The last axis of a robot wrist is driven through a right angle. This part takes the drive from a long tube shaft and passes it to a mitre gear. Distances run along its axis from the point where both gear axes meet.
- Mating gear: module 2, 16 teeth, 1:1, at 90°.
- Bearings in the surrounding sleeve: 12 x 24 x 6 from 24 to 30, and 12 x 21 x 5 from 57 to 62. Between them the sleeve's bore is 19 mm.
- A 2 mm setting ring lies before the first bearing and another after the second.
- A 12 mm lip seal from 67 to 74.
- The tube shaft's socket: 17-tooth involute spline, module 0.6, from 88 to 103, with a wall at 106.5. The shaft must float endwise.
- Peak torque 12.3 N m, up to 3,730 rpm, reversing.

A separate gear on a 12 mm shaft would need a key where there is hardly any metal, so gear, shaft and spline are one piece of 16MnCr5, turned on a centre and case-hardened. The gear teeth are lapped with their mate.

At peak the teeth carry 12,300 / 14 = 880 N at their mean radius, roughly 270 MPa at the root, which calls for hardened steel.

Everything behind the gear must pass through the bearings and the seal. The journal is therefore a plain ground 12 mm, and the spline stays under it at 11.4. A 16 mm shoulder ends at 22, against the first ring, and a circlip groove at 64 closes the stack.

Between journal and spline a neck of 8.5 mm, just under the spline's root, lets the hob run out. It is the weakest section, at 102 MPa in torsion. The journal's end has a 30° ramp, so it doesn't cut the seal's lip. The free lip is tighter than the spline too, so a thin sleeve must cover the teeth while the seal is pushed on. The spline ends at 106, leaving 0.5 mm of float.

The model, in build123d:

```python
"""Turn mitre."""

import math
from collections import namedtuple
from build123d import *

FOREARM = 1025
LEAD_IN, RECESS_R = 0.5, 8.5
RAMP = (1.5, 2.6)  # across and along: the 30 degree lead-in of whatever a seal or a spline is pushed over
PRESSURE_ANGLE, BACKLASH, SPLINE_PLAY = 20, 0.12, 0.04
PITCH = {3: 0.5, 4: 0.7, 5: 0.8, 6: 1, 8: 1.25, 10: 1.5, 12: 1.75, 16: 2, 20: 2.5}
DRILL_POINT = 140
FRONT = (1, 0, 0)
LEFT = (0, 1, 0)
UP = (0, 0, 1)
Turned = namedtuple("Turned", "start outside inside cone ramps clip", defaults=[(), None, (), None])
Spur = namedtuple("Spur", "module teeth start end play", defaults=[BACKLASH])
Mitre = namedtuple("Mitre", "module teeth start end")  # start and end count from the cone's apex
FORK_BACK = 162
NECK_END = FOREARM - FORK_BACK
CROSS_GEAR, IDLER_GEAR, AXIS_GEAR = Spur(1.5, 30, 0, 18.5), Spur(1.5, 45, 0, 16), Spur(1.5, 24, 0, 18.5)  # the spur gears that follow the mating gear; only their centre distances count here
IDLER_X = AXIS_GEAR.module * (AXIS_GEAR.teeth + IDLER_GEAR.teeth) / 2
CROSS_X = IDLER_X + CROSS_GEAR.module * (IDLER_GEAR.teeth + CROSS_GEAR.teeth) / 2  # from the mating gear's axis to the axis on which the wrist tilts
APEX = FOREARM - CROSS_X  # where both gear axes meet, counted from the elbow like FOREARM
SMALL_MITRE = Mitre(2, 16, 12, 18)


def frame(at, way, across=None):
    """The plane at a point whose z looks along way."""
    return Plane(at, x_dir=across or (UP if abs(way[0] * way[1]) > 1e-6 else LEFT if way[0] else FRONT), z_dir=way)


def polar(radius, angle, centre=(0, 0)):
    return centre[0] + radius * math.cos(math.radians(angle)), centre[1] + radius * math.sin(math.radians(angle))


def corners(width, height):
    return [(i * width / 2, j * height / 2) for i, j in ((1, 1), (-1, 1), (-1, -1), (1, -1))]


def wrap(circles, grow=0):
    """The face inside a band drawn anticlockwise round circles (x, y, radius)."""
    circles = [(x, y, r + grow) for x, y, r in circles]
    pairs = list(zip(circles, circles[1:] + circles[:1]))
    normals = [math.degrees(math.atan2(b[1] - a[1], b[0] - a[0]) - math.acos((a[2] - b[2]) / math.dist(a[:2], b[:2]))) for a, b in pairs]
    edges = []
    for k, (a, b) in enumerate(pairs):
        sweep = (normals[k] - normals[k - 1]) % 360
        edges.append(Edge.make_three_point_arc(*(polar(a[2], normals[k - 1] + sweep * f, a) for f in (0, 0.5, 1))))
        edges.append(Edge.make_line(polar(a[2], normals[k], a), polar(b[2], normals[k], b)))
    return Face(Wire(edges))


def outline(points):
    """The face inside corners (x, y) or (x, y, radius)."""
    face = Face(Wire.make_polygon([p[:2] for p in points]))
    for x, y, radius in (p for p in points if len(p) == 3):
        face = face.fillet_2d(radius, [face.vertices().sort_by_distance((x, y, 0))[0]])
    return face


def oblong(width, height, radius, at=(0, 0)):
    return wrap([(at[0] + x, at[1] + y, radius) for x, y in corners(width - 2 * radius, height - 2 * radius)])


def disc(d, at=(0, 0)):
    return Face(Wire.make_circle(d / 2, Plane((*at, 0))))


def spin(points, plane=Plane.XY, mode=Mode.ADD):
    """Revolves corners (radius, height[, fillet]) about the plane's z."""
    return revolve(plane * (Plane.XZ * outline(points)), Axis(plane.origin, plane.z_dir), mode=mode)


def prism(face, start, end, plane=Plane.XY, mode=Mode.ADD):
    return extrude(plane.offset(start) * face, end - start, dir=plane.z_dir, mode=mode)


def tap_drill(size):
    return round(size - PITCH[size] + 0.01, 1)


def ream_drill(size):
    return round(size - (0.1 if size < 5 else 0.2 if size <= 13 else 0.5), 1)


def drilled_depth(cut):
    """How deep the drill's full diameter goes under a tap or a reamer."""
    return cut.depth + (3 * PITCH[cut.d] if cut.kind == "tap" else 1 if cut.kind == "ream" else 0)


def cutter(cut):
    """What one feature takes away, with its mouth on z = 0."""
    with BuildPart() as tool:
        if cut.kind == "face":  # an open face, depth being the stock on it
            prism(outline(corners(*cut.d)) if isinstance(cut.d, tuple) else disc(cut.d), 0, cut.depth)
        elif cut.kind == "spotface":  # a round face sunk between walls
            prism(disc(cut.d), 0, cut.depth)
        elif cut.kind == "backface":  # behind a flange, for its screw heads
            prism(disc(cut.d + 60) - disc(cut.d), -cut.depth, 0)
        elif cut.kind == "spigot":  # what stands round it goes
            spin([(cut.d / 2 - LEAD_IN, 0), (cut.d / 2, -LEAD_IN), (cut.d / 2, -cut.depth), (cut.d / 2 + 30, -cut.depth), (cut.d / 2 + 30, 0)])
        elif cut.kind in ("slot", "dowel slot"):
            half = (cut.d[0] - cut.d[1]) / 2
            ends = [(half, 0), (-half, 0)] if half > 0 else [(0, half), (0, -half)]
            prism(wrap([(*end, min(cut.d) / 2) for end in ends]), -cut.depth, 0)
        elif cut.kind == "recess":
            prism(oblong(*cut.d, RECESS_R), -cut.depth, 0)
        elif cut.kind in ("seat", "mouth"):  # H7, with a lead-in; mouth: the far end of a seat that goes through
            spin([(0, 0), (cut.d / 2 + LEAD_IN, 0), (cut.d / 2, -LEAD_IN), (cut.d / 2, -cut.depth), (0, -cut.depth)])
        elif cut.kind == "gland":  # a seat that an O-ring is pushed into
            spin([(0, 0), (cut.d / 2 + RAMP[0], 0), (cut.d / 2, -RAMP[1]), (cut.d / 2, -cut.depth), (0, -cut.depth)])
        else:
            prism(disc(cut.d), -cut.depth, 0)
        if cut.kind in ("drill", "tap", "ream"):
            r = {"drill": cut.d, "ream": ream_drill(cut.d)}.get(cut.kind, 0) / 2 or tap_drill(cut.d) / 2
            floor = -drilled_depth(cut)
            spin([(0, 0), (r, 0), (r, floor), (0, floor - r / math.tan(math.radians(DRILL_POINT / 2)))])
    return tool.part


def machine(cuts):
    """Takes a list of machined features off the piece in hand."""
    for cut in cuts:
        tool = cutter(cut)
        add([frame(spot, cut.way).location * tool for spot in cut.spots], mode=Mode.SUBTRACT, clean=False)


def edge_break(piece, d, z):
    return RAMP if (d, z) in piece.ramps else (LEAD_IN, LEAD_IN)


def stepped(piece, steps, side):
    """Corners (radius, z) along a turned outside (side 1) or bore (-1), with a lead-in on each open edge."""
    radii = [d / 2 for d, _ in steps]
    ends = [piece.start, *(z for _, z in steps)]
    points = []
    for k, r in enumerate(radii):
        for neighbour, z, way in ((k - 1, ends[k], 1), (k + 1, ends[k + 1], -1)):
            across, along = edge_break(piece, 2 * r, z)
            is_open = r and (not 0 <= neighbour < len(radii) or side * (r - radii[neighbour]) > 1.5 * LEAD_IN)
            points += [(r - side * across, z), (r, z + way * along)][::way] if is_open else [(r, z)]
    return points


def mitre_cone(gear):
    """Corners of a mitre gear's face cone and back cone."""
    pitch, rise = gear.module * gear.teeth / 2, gear.module / math.sqrt(2)
    return [(gear.start * (pitch + rise) / (pitch - rise), gear.start), (pitch + rise, pitch - rise), (2 * pitch - gear.end, gear.end)]


def turned_corners(piece):
    """The outside and the bore, each with z rising."""
    outside = stepped(piece, piece.outside, 1)
    if piece.cone:
        outside[:4] = mitre_cone(piece.cone)
    return outside, stepped(piece, piece.inside or [(0, piece.outside[-1][1])], -1)


def turn(piece, plane=Plane.XY, mode=Mode.ADD):
    outside, bore = turned_corners(piece)
    spin(outside + bore[::-1], plane, mode)
    if piece.clip:
        prism(disc(2 * piece.clip[0]) - disc(piece.clip[0]), *piece.clip[1:], plane, Mode.SUBTRACT)


NECK_BEARING_X = NECK_END - 13
JOURNAL = 0.01  # k5 under an inner ring


def tip_d(gear):
    return round(gear.module * (gear.teeth + (2 if isinstance(gear, Spur) else math.sqrt(2))), 1)


def half_tooth(module, teeth, radius, play=BACKLASH):
    """Half the angle that an involute tooth takes up at a radius."""
    pitch, angle = module * teeth / 2, math.radians(PRESSURE_ANGLE)
    here = math.acos(min(1, pitch * math.cos(angle) / radius))
    return math.degrees(math.pi / (2 * teeth) - play / (2 * pitch) + (math.tan(angle) - angle) - (math.tan(here) - here))


def spur_teeth(gear):
    """Cuts the gaps between a spur gear's teeth; a tooth stands on +x."""
    pitch = gear.module * gear.teeth / 2
    root, tip = pitch - 1.25 * gear.module, pitch + 1.2 * gear.module
    low = max(root, pitch * math.cos(math.radians(PRESSURE_ANGLE)))
    flank = [(r, 180 / gear.teeth - half_tooth(gear.module, gear.teeth, r, gear.play)) for r in (low, (low + tip) / 2, tip)]
    with BuildSketch() as gap:
        with BuildLine():
            for k in (1, -1):
                ThreePointArc([polar(r, k * a) for r, a in flank])
                if low > root:
                    Line(polar(root, k * flank[0][1]), polar(low, k * flank[0][1]))
            Line(polar(root, flank[0][1]), polar(root, -flank[0][1]))
            Line(polar(tip, flank[2][1]), polar(tip, -flank[2][1]))
        make_face()
    gaps = [Pos(0, 0, gear.start) * Rot(0, 0, (k + 0.5) * 360 / gear.teeth) * gap.face() for k in range(gear.teeth)]
    extrude(gaps, gear.end - gear.start, dir=UP, mode=Mode.SUBTRACT)


def socket_corners(spline):
    """The outline of the socket for an involute spline; a groove lies on +x."""
    radii = [spline.module * (spline.teeth / 2 + h) for h in (-1.1, -0.4, 0.4, 1.15)]
    flank = [(r, half_tooth(spline.module, spline.teeth, r, 0)) for r in radii]
    return [polar(r, 360 * k / spline.teeth - side * a) for k in range(spline.teeth) for side in (1, -1) for r, a in flank[::side]]


def mitre_gap(gear):
    """One gap of a straight mitre gear, on the back cone: two flanks of the equivalent spur gear and a round root."""
    teeth = gear.teeth * math.sqrt(2)
    pitch = gear.module * teeth / 2
    flank = [polar(r, 180 / teeth - half_tooth(gear.module, teeth, r), (-pitch, 0)) for r in (pitch + h * gear.module for h in (-0.68, 0.2, 1.2))]
    back_cone = Plane((gear.module * gear.teeth / 2, 0, gear.module * gear.teeth / 2), x_dir=(1, 0, -1), z_dir=(1, 0, 1))
    other = [(x, -y) for x, y in flank]
    with BuildSketch() as gap:
        with BuildLine():
            ThreePointArc(flank)
            ThreePointArc(other)
            ThreePointArc(flank[0], (-1.22 * gear.module, 0), other[0])
            Line(flank[2], other[2])
        make_face()
    return back_cone * gap.face()


def mitre_teeth(gear):
    """Cuts a mitre gear's gaps, which run toward the apex at the origin; a gap lies on +x."""
    rim = mitre_gap(gear).outer_wire()
    gap = Solid.make_loft([rim.scale(k, about=(0, 0, 0)) for k in (0.6, 1.25)], ruled=True)
    with PolarLocations(0, gear.teeth):
        add(gap, mode=Mode.SUBTRACT)


def keyway_top(bore, key):
    return bore / 2 + key.height - key.sunk + 0.3


def keyway(bore, key, start, end):
    """The slot in a hub, toward +x."""
    prism(Pos(keyway_top(bore, key) / 2, 0) * outline(corners(keyway_top(bore, key), key.width)), start, end, mode=Mode.SUBTRACT)


INNER_SPLINE = Spur(0.6, 17, 0, 18, SPLINE_PLAY)
STUB_NECK = 8.5
RUN_OUT = 10
SHAFT_D, RING_T = 12, 2
TURN_SHAFT_X = (160, APEX - 88)


def placed(spline, start, length=None):
    return spline._replace(start=start, end=start + (length or spline.end))


MITRE_BEARINGS = {"6908": APEX - NECK_BEARING_X - 12, "6808": 85, "6901": 24, "6801": 57}
STACK_END = {"bend": MITRE_BEARINGS["6808"] + 7 + RING_T, "turn": MITRE_BEARINGS["6801"] + 5 + RING_T}  # where each circlip bears
MITRE_STUB = placed(INNER_SPLINE, APEX - TURN_SHAFT_X[1])
TURN_MITRE = Turned(SMALL_MITRE.start, [(tip_d(SMALL_MITRE), SMALL_MITRE.end), (16, MITRE_BEARINGS["6901"] - RING_T), (SHAFT_D + JOURNAL, MITRE_STUB.start - RUN_OUT),
                                        (STUB_NECK, MITRE_STUB.start), (tip_d(INNER_SPLINE), MITRE_STUB.end)],
                    cone=SMALL_MITRE, ramps=[(SHAFT_D + JOURNAL, MITRE_STUB.start - RUN_OUT)], clip=(11.5, STACK_END["turn"] - 0.1, STACK_END["turn"] + 1))
blank = TURN_MITRE
cuts = ()
gear = SMALL_MITRE
hub_key = None
splines = [MITRE_STUB]
sockets = ()

with BuildPart() as piece:
    turn(blank)
    machine(cuts)
    if hub_key:
        keyway(*hub_key)
    if gear:
        (spur_teeth if isinstance(gear, Spur) else mitre_teeth)(gear)
    for spline in splines:
        spur_teeth(spline)
    for spline in sockets:
        prism(outline(socket_corners(spline)), spline.start, spline.end, mode=Mode.SUBTRACT)

result = piece.part
```
